A steering shaft of 30 mm diameter runs lengthwise under the floor of a farm rover. Please design the hanger that carries it; each rover has three, so 300 a year.

Take the shaft's axis as datum. The frame members above are 6061 aluminium with flat undersides, 25 mm above the axis and at least 50 mm wide across the vehicle. The shaft turns in a flanged plastic bush of 34 mm outside diameter, pressed in from one side; its flange is 42 mm wide. All three bushes must line up.

The steering links load an end hanger with up to 1.8 kN, up or down. Nothing may hang more than 30 mm below the axis, because stones and stubble pass underneath. The place is wet and muddy.

Since the frame above is weldable aluminium, a flat 6061 plate welded on edge does the job without screws that could work loose. It is laser-cut from 8 mm plate, 50 mm wide.

The bush needs a 34 mm hole, which leaves 8 mm of metal at each side. At that narrowest place the load gives 1,800 / (2 x 8 x 8) = 14 MPa, so stiffness and weld length set the size, not strength. The 50 mm width also backs the whole 42 mm flange.

The lower corners are rounded to 24 mm, nearly concentric with the hole. The plate ends 25 mm below the axis, and stubble slides off it. Welding moves the plates, so the seats are bored in line afterwards. A hole cut to 34 mm at once would leave no metal for that, so the laser cuts it to 30 mm, and boring to 34 mm takes 2 mm off all round.

The part in CadQuery (millimetres):

```python
"""Shaft hanger, as the laser cuts it."""

import cadquery as cq

PLATE = 8
FLOOR_Z = 290
WIDE_BUSH = (30, 34, 26, 42, 2)
SHAFT_Z = 265
HANGER_W = 50
BORING = 2  # left all round the hole, for boring the three seats in line after welding

half = HANGER_W / 2
top = FLOOR_Z - SHAFT_Z

hanger = (
    cq.Workplane("XY")
    .polyline([(half, -half), (half, top), (-half, top), (-half, -half)])
    .close()
    .extrude(PLATE / 2, both=True)
    .edges("|Z and <Y")
    .fillet(half - 1)
    .faces(">Z")
    .workplane(origin=(0, 0, 0))
    .hole(WIDE_BUSH[1] - 2 * BORING)
)

result = hanger
```
